This part carries a bench robot arm and houses its controller. Measured from the bench and the vertical axis, the first joint enters from above: its seam is at 137 mm, with a 72 mm spigot reaching 10.5 mm down and twelve radial M2.5 screws 7 mm below the seam. Below it the joint needs 69 mm across to 30.5 mm down, and 58 mm beyond. Four M5 cap screws hold the foot at radius 49 mm, at 30, 150, 210 and 330°, the front being at 270°. A 70 mm round controller board enters from below and stands 52 mm up, on a cover with M2.5 screws at radius 42 mm, at 0, 60, 120 and 180°. A 67 x 70 mm socket panel sits 50.5 mm in front of the axis, with M2 screws 30.5 mm either side, 9.5 and 68 mm up. The arm can tilt the base with 100 N m. The foot must stay within 120 mm square; 1,000 a year, indoors.

The tilting moment sets the foot. The front edge lies 75 mm from the rear bolts, so two bolts share 100 / 0.075 = 1.3 kN. I flare the foot to 107 mm and leave it solid round the bolts, with the cover's recess only 2.4 mm deep. Each screw head sits in a 9.5 mm pocket that widens outward and runs out in the flare, so the die can leave it and the bolt can enter from above.

A hollow column with a boss for the panel is a casting's shape: A356, gravity die cast round a sand core, then painted. The column's wall is about 4.4 mm at mid-height. The core narrows upward, and the joint's seat is bored to 72 mm afterwards, so the casting needn't be accurate there. The radial screws are countersunk under a groove 7 mm wide and about 0.5 mm deep, which takes a rubber band. The boss is milled flat for the panel and blends into the column with a 5 mm radius.

The part in CadQuery (millimetres):

```python
"""Base."""

import math
import cadquery as cq

CLEAR = {2: 2.4, 2.5: 2.9, 3: 3.4, 4: 4.5, 5: 5.5}  # clearance holes
SUNK = 2.24  # a countersunk head, in thread diameters
SCREW = 2.5  # thread of the cover screws
COLLAR = 1.2
SPIGOT = 10.5
SEAT = SPIGOT + 0.3  # depth of a link's bore
GROOVE = 0.6
SINK = 0.7

# the large joint
LINK_D = 78  # outside of the link
LIP = 3.5  # seam to band
BAND = 7  # band's width
COUNT = 12  # link screws under the band
LINK_SCREW = 2.5  # thread of the link screws
BORE = LINK_D - 6
SCREW_Z = LIP + BAND / 2

WALL = 3.5
STOCK = 1.5


def polar(radius, angle):
    return radius * math.cos(math.radians(angle)), radius * math.sin(math.radians(angle))


BASE_H = 137
FLARE = ((53.5, 0), (53, 11), (51, 24), (45.5, 40), (42.2, 56), (40.7, 79), (39.6, 108), (38.7, BASE_H - COLLAR + STOCK))  # radius, height
HOLLOW = 38.5  # inside radius at the foot
BOLT, BOLT_R, BOLT_SEAT, BOLT_ANGLES = 5, 49, 11, (30, 150, 210, 330)
BOLTS = [polar(BOLT_R, a) for a in BOLT_ANGLES]  # for four M5 cap screws into the bench
POCKET_D, POCKET_OPEN, POCKET_ROOT, POCKET_EDGE = 9.5, 24, 0.8, 1.5  # a bolt's pocket: width, angle between its sides, radii at floor and rim
BOSS_W, BOSS_H, BOSS_Y, BOSS_EDGE, BOSS_BLEND = 72, 73, -50.5, 3, 5
BAY_W, BAY_H = 57, 67  # room behind the panel
COVER_D = 81
COVER_W = 62
COVER_Z = 2.4
EAR, EAR_R, EAR_ANGLES = 12, 42, (0, 60, 120, 180)
COVER_SCREWS = [polar(EAR_R, a) for a in EAR_ANGLES]
PANEL_SCREWS = [(x, z) for x in (-30.5, 30.5) for z in (9.5, 68)]


def disc(d, z0, z1):
    return cq.Workplane("XY", origin=(0, 0, z0)).circle(d / 2).extrude(z1 - z0)


def turned(shape, angle):
    return shape.rotate((0, 0, 0), (0, 0, 1), angle)


def new_edges(body, *parts):
    """Edges of the body that none of its parts had."""
    old = cq.Compound.makeCompound([edge for part in parts for edge in part.edges().vals()])
    return body.edges().filter(
        lambda edge: old.distance(cq.Vertex.makeVertex(*edge.positionAt(0.5).toTuple())) > 0.01
    )


def sunk_hole():
    """For a countersunk link screw, along x, whose head lies flush at x = 0."""
    hole, head = CLEAR[LINK_SCREW] / 2, SUNK * LINK_SCREW / 2
    return (
        cq.Workplane("XZ")
        .polyline([(-WALL, 0), (-WALL, hole), (hole - head, hole), (0, head), (WALL, head), (WALL, 0)])
        .close()
        .revolve(360, (0, 0, 0), (1, 0, 0))
    )


def mouth(body):
    """Machined end of the link: face, bore, band groove and screw holes."""
    band = disc(LINK_D + 2, BASE_H - LIP - BAND, BASE_H - LIP).cut(
        disc(LINK_D - 2 * GROOVE, BASE_H - LIP - BAND, BASE_H - LIP)
    )
    body = (
        body.cut(disc(LINK_D + 2, BASE_H - COLLAR, BASE_H + STOCK))
        .cut(disc(BORE, BASE_H - SEAT, BASE_H))
        .cut(band)
    )
    screw = sunk_hole().translate((LINK_D / 2 - SINK, 0, BASE_H - SCREW_Z))
    for k in range(COUNT):
        body = body.cut(turned(screw, (k + 0.5) * 360 / COUNT))
    return body


def bolt_pocket():
    """Opens outward from a bolt's head. It runs out upward in the flare, to leave the die and let the bolt in"""
    apex = BOLT_R - POCKET_D / 2 / math.sin(math.radians(POCKET_OPEN / 2))
    x, y = polar(BOLT_R, POCKET_OPEN / 2)
    outline = (
        cq.Sketch()
        .polygon([(apex, 0), (apex + x, -y), (apex + x, y), (apex, 0)])
        .vertices("<X")
        .fillet(POCKET_D / 2)
        .reset()
        .faces()
        .val()
        .outerWire()
    )
    draft = BOSS_H * math.tan(math.radians(0.5))
    top = outline.offset2D(draft, "intersection")[0]
    pocket = cq.Solid.makeLoft(
        [
            outline.moved(cq.Location((0, 0, BOLT_SEAT))),
            top.moved(cq.Location((0, 0, BOLT_SEAT + BOSS_H))),
        ]
    )
    return cq.Workplane(obj=pocket).faces("<Z").edges().fillet(POCKET_ROOT)


def base_body():
    """The base's outside as it is cast."""
    flare = (
        cq.Workplane("XZ")
        .moveTo(*FLARE[0])
        .spline(FLARE[1:], includeCurrent=True)
        .lineTo(0, FLARE[-1][1])
        .lineTo(0, 0)
        .close()
        .revolve(360, (0, 0, 0), (0, 1, 0))
    )
    pocket = bolt_pocket().val()
    pockets = cq.Workplane("XY").newObject(
        [pocket.moved(cq.Location((0, 0, 0), (0, 0, 1), angle)) for angle in BOLT_ANGLES]
    )
    body = new_edges(flare.cut(pockets), flare, pockets).fillet(POCKET_EDGE)

    boss = (
        cq.Workplane("XY", origin=(0, (BOSS_Y - STOCK - 2) / 2, 0))
        .rect(BOSS_W + 3, STOCK + 2 - BOSS_Y)
        .extrude(BOSS_H, taper=1.5)
        .faces(">Z")
        .edges("|Y")
        .fillet(BOSS_EDGE)
    )
    return (
        new_edges(body.union(boss), body, boss)
        .filter(lambda edge: edge.Center().z > 1)
        .fillet(BOSS_BLEND)
    )


def base_room():
    hollow = cq.Workplane(obj=cq.Solid.makeCone(HOLLOW, BORE / 2 - 0.7, BASE_H + STOCK))
    bay = (
        cq.Workplane("XY", origin=(0, BOSS_Y + 10, 0))
        .placeSketch(cq.Sketch().rect(BAY_W, 50).vertices().fillet(3))
        .extrude(BAY_H, taper=1.5)
    )
    return hollow.union(bay)


def cover_recess():
    front = BOSS_Y - 1
    recess = disc(COVER_D, 0, COVER_Z).union(
        cq.Workplane("XY", origin=(0, front / 2, 0)).rect(COVER_W, -front).extrude(COVER_Z)
    )
    ear = cq.Workplane("XY", origin=(EAR_R / 2, 0, 0)).slot2D(EAR_R + EAR, EAR).extrude(COVER_Z)
    for angle in EAR_ANGLES:
        recess = recess.union(turned(ear, angle))
    return recess


part = mouth(base_body().cut(base_room()))
part = (
    part.cut(
        cq.Workplane("XY", origin=(0, BOSS_Y - 10, 0)).rect(2 * BOSS_W, 20).extrude(BASE_H)
    )
    .cut(cover_recess())
    .cut(cq.Workplane("XY").pushPoints(BOLTS).circle(CLEAR[BOLT] / 2).extrude(BOLT_SEAT))
    .cut(cq.Workplane("XY").pushPoints(COVER_SCREWS).circle(SCREW / 2).extrude(COVER_Z + 8))
    .cut(cq.Workplane("XZ", origin=(0, BOSS_Y, 0)).pushPoints(PANEL_SCREWS).circle(1).extrude(-6.5))
)

result = part
```
